We need the removable front of a cabinet filter fan. Measure from the fan's axis, y up, with depth running inward from the tray's flange face.

- Flange: 141.4 square with corners clipped by 2.4, 3 thick, up to 1 off the wall. Its lower edge has a notch 26 wide and 0.8 deep at the middle. Stay within 160 square and 8 off the wall.
- Tray mouth: 120.4 wide, 116.4 high, 120.8 over the middle 73.
- Catches: 3 wide at y ±51, tips at x ±57.5, 45° back faces from depth 9.7.
- Ribs at y −38 reach in to x ±58.5 at depth 3; they must stop upside-down fitting.
- Filter mat: 120 square, to be pressed back to depth 10.
- Drain channels in the flange: 20 wide at x ±26, running out at the bottom.
- Name plate: 30 x 10 x 1.2, centred at y 66.2, two 2 mm pegs 20 apart.

It passes 50 m³/h, sheds splashes, and comes off by bare hand below 50 N. Indoors, V-0. Yearly: 50,000.

Air must enter where splashes must not, so nine slats rise inward over a sloping sill. At 12.4 pitch and 10.6 rise they leave more than 5,000 mm² for the air. Their backs end at depth 10 and press the mat; two stays tie them together.

I mould it in ABS V0. The mould halves meet between the slats, which needs no slides there but leaves a level sight line of 0.5 mm.

Four tabs, 1.2 thick and 8 wide, carry eyes for the catches; two slides form these. A tab bends 0.6 mm at 4.4 N. With ABS on ABS at a friction of 0.6 to 0.78 (0.5 to 0.65 on steel, times 1.2), the 45° face makes that 18 to 36 N, so a straight pull on all four needs 70 to 142 N, which is over the limit. Pulled at its lower edge, the cover tips on its upper edge and frees the lower two first, at 30 to 61 N (two tabs x 122 / 142), then the upper two at 71 N at most. So as drawn it can miss the 50 N. The tabs must be 1.0 thick, thinned on their inner faces so that they hook as deep as now: each then bends at 2.5 N, and even at 0.78 the lower two come free at about 35 N and the upper two at 41 N at most. A 26 mm notch in the lower rim takes a fingertip.

Two keys at y 38 meet the ribs if the cover is inverted. The lower rim is open at both drains. A 2 mm front wall and a raised seat for the name plate bring the whole to 7.2 mm off the wall at most.

CAD program (CadQuery, mm):

```python
"""Cover. z runs inward from its front face; the tray's flange face, depth 0 in the brief, is at z = 2."""

import cadquery as cq

WALL = 2
DRAFT, FINE_DRAFT = 1, 0.5
FRONT, CORNER, PANEL_Z, RIM = 145, 3.5, 5, 1.5
WINDOW_W, WINDOW_H, BOW_R = 115, 114.4, 410
SLATS, SLAT_PITCH, TOP_SLAT, SLAT_DEPTH = 10, 12.4, 47.5, 12  # the lowest slat is the sloping sill
SLAT_RISE, SLAT_NOSE, SLAT_T, SLAT_R = 10.6, 1.2, 1.5, 26  # backs of the slats
SILL_Z, SILL_TOP = 4.5, TOP_SLAT - (SLATS - 1) * SLAT_PITCH + SLAT_RISE
BAND_H, BAND_INSET, RIBS, RIB_PITCH = 0.5, 1.3, 32, 3.5
PLATE_W, PLATE_H, PLATE_T, PLATE_Y = 30, 10, 1.2, 66.2
PEG_D, PEG_PITCH = 2, 20
TAB_X, TAB_Y, TAB_W, TAB_T, TAB_END, EYE_Z, EYE_W, EYE_H = 57.6, 51, 8, 1.2, 14, 10.5, 4.5, 3.6
STAY_X, STAY_T = 19, 1.4
COLLAR_T, COLLAR_H, WINDOW_FALL, KEY_Y = 1.4, 116, 0.8, 38
DRAIN_X = 26
DRAIN_W = 20
DRAIN_Z = 1.1
GRIP_W = 26
GUIDE_X = 58.3


def level(z):
    return cq.Workplane("XY", origin=(0, 0, z))


def oblong(z, width, height, *at):
    return level(z).pushPoints(at).rect(width, height)


def clipped_square(z, size):
    square = cq.Sketch().rect(size, size).vertices().chamfer(CORNER - 0.3 * (FRONT - size))
    return level(z).placeSketch(square)


def bowed_window(z, grow, height=WINDOW_H):
    radius, y = BOW_R + grow, height / 2
    waist = WINDOW_W / 2 + grow
    x = waist - radius + (radius**2 - y**2) ** 0.5
    return (
        level(z)
        .moveTo(x, -y)
        .threePointArc((waist, 0), (x, y))
        .lineTo(-x, y)
        .threePointArc((-waist, 0), (-x, -y))
        .close()
    )


def loft(*sections):
    return cq.Workplane(obj=cq.Solid.makeLoft([section.val() for section in sections]))


def louvre_gaps(outside):
    """The room over each slat, open to the outside, or under it, open to the mat."""
    shut_off = (SLAT_PITCH - SLAT_NOSE - SLAT_RISE) / SLAT_DEPTH
    # (height, depth)
    if outside:
        nose, back = (0, 0), (SLAT_RISE, SLAT_DEPTH)
        corner = (SLAT_PITCH - SLAT_NOSE, 0)
    else:
        nose, back = (-SLAT_NOSE * (1 + shut_off), SLAT_NOSE), (SLAT_RISE - SLAT_T, SLAT_DEPTH)
        corner = (SLAT_RISE - SLAT_PITCH, SLAT_DEPTH)
    gaps = cq.Workplane("YZ", origin=(-FRONT / 2, 0, 0))
    for i in range(SLATS):
        y = TOP_SLAT - i * SLAT_PITCH
        gaps = (
            gaps.moveTo(y + nose[0], nose[1])
            .radiusArc((y + back[0], back[1]), -SLAT_R)
            .lineTo(y + corner[0], corner[1])
            .close()
        )
    gaps = gaps.extrude(FRONT)
    if outside:
        sill = (
            cq.Workplane("YZ", origin=(-FRONT, 0, 0))
            .polyline([(-WINDOW_H / 2, SLAT_DEPTH), (-WINDOW_H / 2, SILL_Z), (SILL_TOP - 1.4, 7.5), (SILL_TOP, SLAT_DEPTH)])
            .close()
            .extrude(2 * FRONT)
        )
        window = loft(bowed_window(0, 0), bowed_window(SLAT_DEPTH, -0.2, WINDOW_H - 2 * WINDOW_FALL))
        return gaps.intersect(window).cut(sill)
    # open under the sill, so that no water stands there
    return gaps.intersect(
        loft(bowed_window(0, 0.05, COLLAR_H + WALL), bowed_window(SLAT_DEPTH, 0.2, COLLAR_H + WALL))
    )


# snaps over a catch in the tray
tab = (
    oblong(WALL, TAB_T, TAB_W, (TAB_X, TAB_Y))
    .extrude(TAB_END - WALL, taper=FINE_DRAFT)
    .cut(cq.Workplane("XY", origin=(TAB_X, TAB_Y, EYE_Z)).box(2 * TAB_T, EYE_W, EYE_H))
)
tabs = tab.mirror("YZ", union=True).mirror("XZ", union=True)

cover = clipped_square(PANEL_Z, FRONT).extrude(-PANEL_Z - BAND_H, taper=DRAFT)
cover = cover.cut(clipped_square(PANEL_Z, FRONT - 2 * RIM).extrude(WALL - PANEL_Z, taper=DRAFT))

# Ribbed side bands
cover = cover.cut(bowed_window(0, BAND_INSET, FRONT + WALL).extrude(-BAND_H))
grooves = (
    cq.Sketch()
    .rarray(RIB_PITCH, 1, RIBS + 1, 1)
    .polygon([(-0.6, 0), (0.6, 0), (0.2, 0.4), (-0.2, 0.4), (-0.6, 0)])
)
cover = cover.cut(cq.Workplane("YZ", origin=(-FRONT, 0, -BAND_H)).placeSketch(grooves).extrude(2 * FRONT))

# Collar and slats
cover = cover.union(
    loft(bowed_window(WALL, COLLAR_T, COLLAR_H), bowed_window(SLAT_DEPTH, COLLAR_T - 0.2, COLLAR_H - WINDOW_FALL))
)
cover = cover.cut(louvre_gaps(outside=False))
# stays tie the slats together from behind
cover = cover.union(
    oblong(SLAT_NOSE, STAY_T, WINDOW_H, (-STAY_X, 0), (STAY_X, 0)).extrude(TAB_END - SLAT_NOSE, taper=FINE_DRAFT)
)
cover = cover.cut(louvre_gaps(outside=True))

# Raised seat of the name plate
cover = cover.union(
    loft(
        level(0).polyline([(-19.5, 59.6), (19.5, 59.6), (17.5, 72.3), (-17.5, 72.3)]).close(),
        level(-PLATE_T).polyline([(-17.8, 60.1), (17.8, 60.1), (16.1, 72.2), (-16.1, 72.2)]).close(),
    )
)
cover = cover.cut(oblong(-PLATE_T, PLATE_W + 0.5, PLATE_H + 0.5, (0, PLATE_Y)).extrude(PLATE_T, taper=DRAFT))
cover = cover.cut(
    level(-PLATE_T)
    .pushPoints([(-PEG_PITCH / 2, PLATE_Y), (PEG_PITCH / 2, PLATE_Y)])
    .circle(PEG_D / 2 + 0.05)
    .extrude(PANEL_Z)
)

cover = cover.union(tabs)
# upside down, these keys butt on two ribs in the tray
cover = cover.union(
    oblong(WALL, 3.4, TAB_T + 0.3, (0.2 - GUIDE_X, KEY_Y), (GUIDE_X - 0.2, KEY_Y))
    .extrude(SLAT_DEPTH - WALL, taper=FINE_DRAFT)
)

# The lower rim is open at the drains, and between them for a fingertip
# Two channels between the cover and the flange, from the tray's mouth down and out
drains = (
    oblong(PANEL_Z, DRAIN_W, FRONT - COLLAR_H - 1, (-DRAIN_X, -FRONT / 2), (DRAIN_X, -FRONT / 2))
    .extrude(DRAIN_Z - PANEL_Z, taper=3)
)
cover = cover.cut(drains)
cover = cover.cut(oblong(PANEL_Z, GRIP_W, 4 * RIM, (0, -FRONT / 2)).extrude(WALL - PANEL_Z, taper=3))

result = cover
```
